- Seals the flat lid of a small electronics case on a vehicle to IP55.
- Datum: the middle of the case's opening.
- The opening is 128 × 88 mm. Round it runs a ledge 2 mm wide and 1.4 mm below the rim, so the recess measures 132 × 92 mm.
- Four M4 lid screws stand at (±62, ±42). There the recess bends inward and stays 3 mm from each screw's centre.
- The lid closes metal to metal on the rim.
- The lid is opened now and then for repair, and the seal should come away with it.
- Spray, dust and vibration.
- 200 a year.

With the lid on the rim, the recess leaves 1.4 mm for the seal. Closed-cell foam 2 mm thick is then squeezed by 30 %, whatever the screws' torque.

The ledge is only 2 mm wide. A ring of that width would be limp and hard to place, so the gasket is a full sheet that covers the opening. It is glued to the lid and lifts off with it.

The outline follows the recess with 0.2 mm of play, which makes it 131.6 × 91.6 mm and leaves 1.8 mm on the ledge. At the corners it passes inside the screws. The foam therefore needs no holes, and water that creeps down a screw stays outside the seal.

It is cut flat from sheet and needs no mould.

CAD program (CadQuery, mm):

```python
"""Lid gasket."""

import math

import cadquery as cq

LENGTH, WIDTH = 136, 96  # control case
CONTROL_WALL = 4
GASKET_T = 2
HOLE_X, HOLE_Y = 62, 42  # lid holes
BOSS_R = 5
ROUND = 4.5
PLAY = 0.2

# Room outline, drawn in by the corner rounding
a = LENGTH / 2 - CONTROL_WALL - ROUND
b = WIDTH / 2 - CONTROL_WALL - ROUND
r = BOSS_R + ROUND

# Ends and middle of the arc around each lid hole
x = HOLE_X - math.sqrt(r**2 - (HOLE_Y - b) ** 2)
y = HOLE_Y - math.sqrt(r**2 - (HOLE_X - a) ** 2)
mx = HOLE_X - r * math.sqrt(0.5)
my = HOLE_Y - r * math.sqrt(0.5)

result = (
    cq.Workplane("XY")
    .moveTo(a, -y)
    .lineTo(a, y)
    .threePointArc((mx, my), (x, b))
    .lineTo(-x, b)
    .threePointArc((-mx, my), (-a, y))
    .lineTo(-a, -y)
    .threePointArc((-mx, -my), (-x, -b))
    .lineTo(x, -b)
    .threePointArc((mx, -my), (a, -y))
    .close()
    .offset2D(ROUND + CONTROL_WALL / 2 - PLAY, "arc")
    .extrude(GASKET_T)
)
```
